This is the moving contact of a 12 kV switch pole: it carries 125 A, slides 210 mm along its axis and is also the cylinder of an air pump that must sweep at least 145 cm³. Heights count from its drive pin. Sliding current and guide bands for a 36 rod bear on its outside, and when closed the fixed fingers grip it 337 to 340 up. A nozzle with an M32 x 1.5 thread 10 long and a 30.35 spigot reaching down 15.5 seats at 361; under it a disc of 30.35, 8 thick, stands on a shoulder at 329. A driving ring of 36.1 bore surrounds it from −9 to 19. Below that, centred at −13.1, snaps a plastic shoe 8 thick with a 35.2 bore. A fixed piston with an O-ring enters from below. 3,600 a year.

Current, wear and air all fall on one piece, so I make it of hard copper ETP, turned, ground outside and silvered.

The bands fix the outside at 36. A bore of 30 sweeps 707 mm² x 210 = 148 cm³, and leaves a shoulder of 0.15 that sets the disc's height. The wall of 3 gives 311 mm². Where the fingers grip, the disc's seat is bored to 30.3, which leaves 297 mm² or 0.42 A/mm².

The top is stepped so that everything goes in from one end: a threaded recess 12 deep with a relief in its last 3, then the 30.3 seat down to the shoulder at 329. The nozzle's spigot presses into the same seat, so throat and disc are centred together.

The foot ends at −20. Inside, a 3 long taper leads the O-ring in. Outside, a chamfer lets the shoe slip over and into a groove 8.1 wide and only 0.4 deep, which hardly weakens the wall. The driving ring is soft-soldered, because brazing heat would anneal the copper.

The model, in CadQuery:

```python
"""Contact tube. Under the nozzle's thread lies the spider's seat; the foot has lead-ins for the piston's seal and for the guide shoe, which snaps into its groove."""

import cadquery as cq

THREAD_RELIEF = 3
TUBE_D, TUBE_BORE, TUBE_Z, TUBE_THREAD = 36, 30, (-20, 361), (32, 12)
SPIDER_SEAT = 30.3
SPIDER_Z = 329
SHOE_Z = -13.1
SHOE_T = 8
SHOE_BORE = 35.2


def both(half, middle=0):
    return middle - half, middle + half


(low, high), (thread, depth), r, inner = TUBE_Z, TUBE_THREAD, TUBE_D / 2, TUBE_BORE / 2
start, end = both(SHOE_T / 2 + 0.05, SHOE_Z)
foot = [(inner, low + 3), (inner + 0.8, low), (SHOE_BORE / 2, low), (r, low + 1.5), (r, start), (SHOE_BORE / 2, start), (SHOE_BORE / 2, end), (r, end)]
floor = high - depth
relief = [(thread / 2, floor + THREAD_RELIEF), (thread / 2 + 0.1, floor + THREAD_RELIEF), (thread / 2 + 0.1, floor), (SPIDER_SEAT / 2, floor), (SPIDER_SEAT / 2, SPIDER_Z), (inner, SPIDER_Z)]

result = (
    cq.Workplane("XZ")
    .polyline([*foot, (r, high - 1), (r - 0.3, high), (thread / 2, high), *relief])
    .close()
    .revolve(360, (0, 0, 0), (0, 1, 0))
)
```
